- Task: carries a slot sensor that reads a slit disc on a drive shaft, once a turn.
- Datum: shaft axis; y outwards along the shaft, z up, x level (mm).
- Wall to fix it to: at y 28.1, M3 threads at x −24, z 10 and 17.5.
- Disc: 34 across, 1 thick, centred on y 40.
- Sensor: 6 thick, 13.4 wide, 17 high. It lies flat with its underside at z −3, its base at x −29, its slot open towards the shaft, centred on y 40. Two M3 holes, 8 apart, 7.5 from its base; screws with nuts.
- Around it: a bearing cap reaches x −16, the room's side wall is at x −34.5, and a cover closes the room at y 49.5.
- Load: the plug being pushed in from above.
- Quantity: 300 a year.

An angle with one bend joins the upright wall to the level sensor. It is laser-cut from 1.5 mm DC01 steel and zinc plated, since a milled block would cost more and do nothing extra here.

The width is 12 mm, from x −30 to −18. That keeps 2 mm from the bearing cap and still leaves 1.8 mm of metal beside the sensor's holes. The shelf's top is at z −3, so the sensor's middle is level with the shaft. The shelf ends at y 47.5, 2 mm short of the cover, and supports the sensor's full width while the plug is pushed down.

The upright leg rises 26 mm from the shelf's underside to reach both wall threads. Two screws one above the other stop it turning. All four holes are 3.4 mm. The two in the shelf give a little play along the shaft for centring the slot on the disc; the two in the upright give play only sideways and in height.

The model, in CadQuery:

```python
"""Origin bracket. x and y are the brief's; z is counted from the table's mounting plane, so the shaft axis lies at z 33."""

import cadquery as cq

SIDES = (-1, 1)
CLEAR = {3: 3.4, 4: 4.5, 5: 5.5}
SHEET = 1.5
END_H, END_Z0 = 65, 0.5  # height of the housing round the shaft, and its gap over the mounting plane
SHAFT_Z = END_Z0 + END_H / 2
DRIVE_BEARING = (12, 28, 8, 17.1)  # 6001
DRIVE_BEARING_Y, DRIVE_FLOAT = 20, 0.1
BEARING_OUT_Y = DRIVE_BEARING_Y + DRIVE_BEARING[2]
ROOM_Y = BEARING_OUT_Y + DRIVE_FLOAT
SENSOR_T = 6
SENSOR_HOLES = 8
SENSOR_HOLE_Z = 7.5
DISC_Y = 40
ORIGIN_X, ORIGIN_Z = -29, SHAFT_Z - SENSOR_T / 2  # the sensor's base and back
ORIGIN_STAND_X, ORIGIN_STAND_Y, ORIGIN_STAND_Z = (-30, -18), 47.5, (ORIGIN_Z - SHEET, 54.5)
ORIGIN_SCREWS = [(sum(ORIGIN_STAND_X) / 2, z) for z in (43, 50.5)]
CORNER_R = 1.5


def bent_sheet(x, corner, y_end, z_end, t):
    """A sheet bent square, between two x: its outer corner, and where its legs end along y and z."""
    y, z = corner
    mid = sum(x) / 2
    return (
        cq.Workplane("YZ", origin=(x[0], 0, 0))
        .polyline([(y, z), (y_end, z), (y_end, z + t), (y + t, z + t), (y + t, z_end), (y, z_end)])
        .close()
        .extrude(x[1] - x[0])
        .edges("|X")
        .edges(cq.selectors.NearestToPointSelector((mid, y + t, z + t)))
        .fillet(t)
        .edges("|X")
        .edges(cq.selectors.NearestToPointSelector((mid, y, z)))
        .fillet(2 * t)
    )


bracket = (
    bent_sheet(ORIGIN_STAND_X, (ROOM_Y, ORIGIN_STAND_Z[0]), ORIGIN_STAND_Y, ORIGIN_STAND_Z[1], SHEET)
    .edges("|Y and >Z")
    .fillet(CORNER_R)
)
bracket = (
    bracket.copyWorkplane(cq.Workplane("XZ", origin=(0, ROOM_Y, 0)))
    .pushPoints(ORIGIN_SCREWS)
    .hole(CLEAR[3], SHEET)
)
bracket = (
    bracket.copyWorkplane(cq.Workplane("XY", origin=(0, 0, ORIGIN_Z)))
    .pushPoints([(ORIGIN_X + SENSOR_HOLE_Z, DISC_Y + s * SENSOR_HOLES / 2) for s in SIDES])
    .hole(CLEAR[3], SHEET)
)

result = bracket
```
